A link 1,350 mm long between its pivots keeps a robot's wrist level. Its two end pieces exist; you design what joins them.

Measured from each pivot toward the other, an end piece has a round socket of 44.6 mm bore, open at 125 mm and with its floor at 65 mm. An 8 mm cross hole passes through the socket at 95 mm, square to the link and parallel at both ends. The pivot distance must come out right without adjustment.

The link pulls or pushes with up to 5.3 kN at the ends of its travel, and 7.5 kN when a stop is hit. It reverses with every cycle, day and night, and rides on the arm, so weight counts. Wet, dusty hall. 400 a year.

The load runs straight along the link, so a tube is the lightest simple answer. I take S355 tube, 44.45 × 3.175 mm, and saw it to 1,218 mm. The socket floors are 1,220 mm apart, and a tube of that full length, sawn 0.5 mm too long, would keep the pins from going in; so 1 mm stays free at each end.

In the socket it has 0.15 mm of play on diameter, room for a film of adhesive. Over 59 mm of depth the bond sees 7,500 / 8,240 mm² = 0.9 MPa. An 8 mm hole is reamed through the tube 29 mm from each end for a cross pin, the two holes 1,160 mm apart. The pins set the pivot distance and hold if the bond fails.

At a pin hole 361 mm² of steel remain, so 7.5 kN gives 21 MPa, low enough for endless reversals. As a strut the tube would buckle only at about 100 kN. It is painted except at its glued ends.

CAD program (CadQuery, mm):

```python
"""Tie rod. The origin is one pivot; the other lies at x = -1350. The cross holes run along y."""

import cadquery as cq

FOREARM = 1350
ROD_D, ROD_WALL, ROD_END_NECK, ROD_SOCKET, ROD_PIN = 44.45, 3.175, 125, 60, 95

ROD_GAP = 1  # between each end of the tube and its socket's floor, so that the pins alone set the length
ROD_START = ROD_END_NECK - ROD_SOCKET + ROD_GAP
TIE_ROD_HOLES = [(-ROD_PIN, 0), (ROD_PIN - FOREARM, 0)]

holes = cq.Workplane("XZ").pushPoints(TIE_ROD_HOLES).circle(8 / 2).extrude(ROD_D, both=True)

rod = (
    cq.Workplane("YZ")
    .workplane(offset=ROD_START - FOREARM)
    .circle(ROD_D / 2)
    .circle(ROD_D / 2 - ROD_WALL)
    .extrude(FOREARM - 2 * ROD_START)
    .cut(holes)
)

result = rod
```
